Inside the lamp arch of a crop robot, each 45° corner between two hoops needs a cover on the crop's side, to keep leaves and washing water off the lamp leads behind it.

Measured from the centre of the hoops' bend:
- the hoops' inner surface has a radius of 217.5 mm, and straight legs follow at both ends of the bend;
- the hoops' facing sides are 1,506 mm apart;
- each side has two M5 threads, one near each end of the bend: 236 mm out, square to the straight leg, and 3 mm before that leg begins;
- the lead bundle passes behind, no closer than 243 mm.

It carries only its own weight, on rough ground. UV-C light falls on it every night. The screws are driven from between the hoops. Yearly need: 160.

A thin curved sheet is enough, since nothing rests on it. I use 1.5 mm 5052 aluminium: UV-C does not age it, and it rolls easily. It is laser-cut, rolled to a 219.5 mm inside radius and powder coated. That sets it 2 mm back from the hoops' inner surface, so no edge stands out toward the crop. The powder coat, unlike the aluminium, will chalk under the UV-C; 5052 needs no coat against the weather, so only the looks suffer.

A sheet 1.5 m long would flap, so the arc runs on straight for 14 mm at each end and then turns outward in a 23 mm flange. The flanges stiffen it along its length. They end at 242.5 mm, just short of the leads at 243. That 0.5 mm is too little on rough ground: the leads would swing against the bare laser-cut edge, which could chafe through to their live cores. So before the liner is fitted, each flange gets push-on rubber edging, 2 mm thick over the edge, wherever leads cross it; they give way by the 1.5 mm that this takes. The edging is bought by the metre, and the model below shows only the sheet.

At the ends of each flange a 25 mm tab is bent to lie flat on the hoop. Its 5.5 mm hole meets the M5 thread, so four screws hold the liner and no separate bracket is needed.

The part in FreeCAD (millimetres):

```python
"""Liner. About the centre of the hoop's bend."""

import FreeCAD as App
import Part
from FreeCAD import Vector

HOOP_W, HOOP_DEPTH, HOOP_R, HOOP_Y = 65, 50, 250, 778
HOOP_BEND = 45
BAY = HOOP_Y - HOOP_DEPTH / 2  # half the clear length between the hoops
SKIN_T = 1.5
LINER_SET, LINER_TAIL = 2, 14
LINER_FLANGE, LINER_TAB, LINER_SCREW = 23, 25, (-17, 16.5)  # where leads cross the flanges, push-on rubber edging covers the cut edge
Y = Vector(0, 1, 0)
Z = Vector(0, 0, 1)
CLEAR = {3: 3.4, 4: 4.5, 5: 5.5, 6: 6.6, 8: 9, 10: 11}  # ISO 273 medium


def rounded(low, high, middles, radius):
    """A box between two corners, with a fillet on the edges that have these middles."""
    size = high - low
    box = Part.makeBox(size.x, size.y, size.z, low)
    edges = [e for e in box.Edges if any((e.CenterOfMass - m).Length < 1e-4 for m in middles)]
    return box.makeFillet(radius, edges)


LINER_R = HOOP_R - HOOP_W / 2 + LINER_SET
LINER_EDGES = [
    App.Placement(Vector(), App.Rotation(Z, turn) * App.Rotation(Y, HOOP_BEND / 2))
    * App.Placement(Vector(LINER_TAIL, 0, LINER_R), App.Rotation())
    for turn in (0, 180)
]

# the curved skin
half = BAY - 2 * SKIN_T
section = Part.Face(Part.makePolygon([
    Vector(0, -half, LINER_R),
    Vector(0, half, LINER_R),
    Vector(0, half, LINER_R + SKIN_T),
    Vector(0, -half, LINER_R + SKIN_T),
    Vector(0, -half, LINER_R),
]))
section.rotate(Vector(), Y, -HOOP_BEND / 2)
skin = section.revolve(Vector(), Y, HOOP_BEND)

# one straight tail with its flange; inside radii are one thickness
flange = rounded(
    Vector(-LINER_TAIL, -half, 0), Vector(0, half, LINER_FLANGE),
    [Vector(0, 0, 0)], 2 * SKIN_T,
).cut(rounded(
    Vector(-LINER_TAIL, -half, SKIN_T), Vector(-SKIN_T, half, LINER_FLANGE),
    [Vector(-SKIN_T, 0, SKIN_T)], SKIN_T,
))

# the tabs, bent inward at both ends of the flange
bottom = 3 * SKIN_T
middle = (bottom + LINER_FLANGE) / 2
inner = BAY - SKIN_T
tabs = rounded(
    Vector(-LINER_TAB, -BAY, bottom), Vector(0, BAY, LINER_FLANGE),
    [Vector(0, y, middle) for y in (-BAY, BAY)], 2 * SKIN_T,
).cut(rounded(
    Vector(-LINER_TAB, -inner, bottom), Vector(-SKIN_T, inner, LINER_FLANGE),
    [Vector(-SKIN_T, y, middle) for y in (-inner, inner)], SKIN_T,
))

hole = Part.makeCylinder(CLEAR[5] / 2, 2 * BAY, Vector(LINER_SCREW[0], -BAY, LINER_SCREW[1]), Y)
side = flange.fuse(tabs).removeSplitter().cut(hole)

liner = skin.multiFuse([side.transformed(at.toMatrix()) for at in LINER_EDGES]).removeSplitter()

result = liner
Part.show(result)
```
